- The thumb piece on a toy controller's stick. It also hides the works below, as far as it can.
- Datum: the stick's pivot, z toward the thumb.
- Lever: 4 mm round with two flats 3 mm apart, top at z 13.5, flats 6.5 mm long. The cap is pushed on once and stays.
- The stick leans 25 degrees each way on two crossed axes, and about 33 degrees into a corner.
- The stick unit's top is at z 4.5, the circuit board at z -6.5. Pins of parts soldered in from below stand up through the board. Touch none of these at any lean.
- The case has a 24 mm square window with 8 mm corners, its top edge at z 13, over a hollow of 16.4 mm radius about the pivot.
- A child's thumb, sometimes damp, must not slip.
- Glossy black.
- 200,000 a year.

A dome centred on the pivot can swing under the window without changing its gap, so the cap is a 16 mm radius dome, 0.4 mm inside the case's hollow. It reaches 74 degrees from the stick's axis. At 25 degrees of lean its edge is still 12.1 mm out, level with the window's edge. In a full corner about 3 mm stays open. A deeper dome would close that, but the rim already comes within 1.7 mm of the board, and the pins take part of that.

The socket grips the lever over 5 mm, with four ribs that bite 0.1 mm. It ends at z 8.5 because in a corner its edge then clears the stick unit by 0.45 mm.

The thumb rests on a stem of about 8 mm, with a dimple and 16 notches round the top for grip. The stem is cored from below to reduce sinking, though about 2.7 mm of wall is left. In a full corner the stem and the collar at its foot pass the window's corner with about 0.3 mm to spare. A stem only 0.4 mm thicker would have less than 0.1 mm, and on many toys it would rub or stop there.

Injection-moulded ABS takes the gloss straight from a polished mould.

The part in build123d (millimetres):

```python
"""Stick cap."""

import math
from build123d import *

DRAFT = 1
RIB_DRAFT = 0.6
CRUSH, CRUSH_R, CRUSH_PLAY = 0.1, 0.2, 0.1  # crush ribs: how far they stand into what they grip, their radius, the play between them
DOME_R = 16
DOME_T = 1.2
DOME_ANGLE = 74  # the rim clears the pins that stand through the board, with the stick in a corner
COLLAR_D, COLLAR_TOP, THUMB_D, THUMB_TOP, DIMPLE_D, DIMPLE_DEPTH, TEETH, TOOTH_H = 9.8, 17.3, 7.8, 27, 4.6, 3, 16, 1.5  # collar and stem clear the window's corner, with the stick in a corner
LEVER_D = 4
LEVER_FLATS = 3
LEVER_TOP = 13.5
LEVER_GRIP = 5  # the cap's socket clears the stick unit's top, with the stick in a corner


def rise(angle):
    return math.tan(math.radians(angle))


def polar(r, angle):
    return r * math.cos(math.radians(angle)), r * math.sin(math.radians(angle))


def outline(points, corner=0):
    """A face that looks up, whichever way round its corners run."""
    face = Face(Wire.make_polygon(points))
    face = face if face.normal_at().Z > 0 else Face(Wire.make_polygon(points[::-1]))
    return face.fillet_2d(corner, face.vertices()) if corner else face


def post(d, root, tip, draft=RIB_DRAFT):
    """A drafted boss or core pin along z, d across at its tip."""
    high = abs(tip - root)
    return Solid.make_cone(d / 2 + high * rise(draft), d / 2, high, Plane((0, 0, root), x_dir=(1, 0, 0), z_dir=(0, 0, tip - root)))


def ribbed_bore(profile, ribs):
    """The section of a bore that grips profile on crush ribs; ribs lists the profile's reach and its angle for each."""
    with BuildSketch() as bore:
        add(profile)
        offset(amount=CRUSH_PLAY)
        with Locations(*[polar(reach - CRUSH + CRUSH_R, angle) for reach, angle in ribs]):
            Circle(CRUSH_R, mode=Mode.SUBTRACT)
    return bore.sketch


def prism(plan, z0, z1, taper=0):
    with BuildPart() as solid:
        extrude(plan.moved(Location((0, 0, z0))), amount=abs(z1 - z0), dir=(0, 0, z1 - z0), taper=taper)
    return solid.part


socket = LEVER_TOP - LEVER_GRIP
with BuildPart() as cap:
    with BuildSketch(Plane.XZ):
        Circle(DOME_R)
        Circle(DOME_R - DOME_T, mode=Mode.SUBTRACT)
        split(bisect_by=Plane.YZ)
        split(bisect_by=Plane.XZ.offset(-polar(DOME_R, DOME_ANGLE)[0]), keep=Keep.BOTTOM)
    revolve(axis=Axis.Z)
    add(post(COLLAR_D - 0.6, DOME_R - 1.5, COLLAR_TOP, 10))
    add(post(THUMB_D, COLLAR_TOP - 1, THUMB_TOP, DRAFT))
    chamfer(cap.edges().sort_by(Axis.Z)[-1], 0.5)
    add(post(DIMPLE_D - 1, THUMB_TOP + 0.1, THUMB_TOP - DIMPLE_DEPTH, 9), mode=Mode.SUBTRACT)
    # the toothed crown on which the thumb rests
    with BuildPart(mode=Mode.PRIVATE) as notch:
        for r, deep in ((DIMPLE_D / 2 - 0.6, TOOTH_H / 3), (THUMB_D / 2 + 0.6, TOOTH_H)):
            half = r * rise(0.7 * 180 / TEETH)
            with BuildSketch(Plane.YZ.offset(r)):
                add(outline([(0, THUMB_TOP - deep), (half, THUMB_TOP + 0.05), (-half, THUMB_TOP + 0.05)]))
        loft(ruled=True)
    with PolarLocations(0, TEETH):
        add(notch.part, mode=Mode.SUBTRACT)
    # socket for the lever's flatted end
    add(post(LEVER_D + 3.8, DOME_R - 0.8, socket, DRAFT))
    with BuildSketch(mode=Mode.PRIVATE) as flatted:
        Circle(LEVER_D / 2)
        Rectangle(LEVER_D + 1, LEVER_FLATS, mode=Mode.INTERSECT)
    ribs = [((LEVER_FLATS if k % 2 else LEVER_D) / 2, 90 * k) for k in range(4)]
    add(prism(ribbed_bore(flatted.sketch, ribs), socket, LEVER_TOP), mode=Mode.SUBTRACT)
    add(post(LEVER_FLATS - 0.4, LEVER_TOP - 0.1, THUMB_TOP - DIMPLE_DEPTH - 1.6), mode=Mode.SUBTRACT)

result = cap.part
```
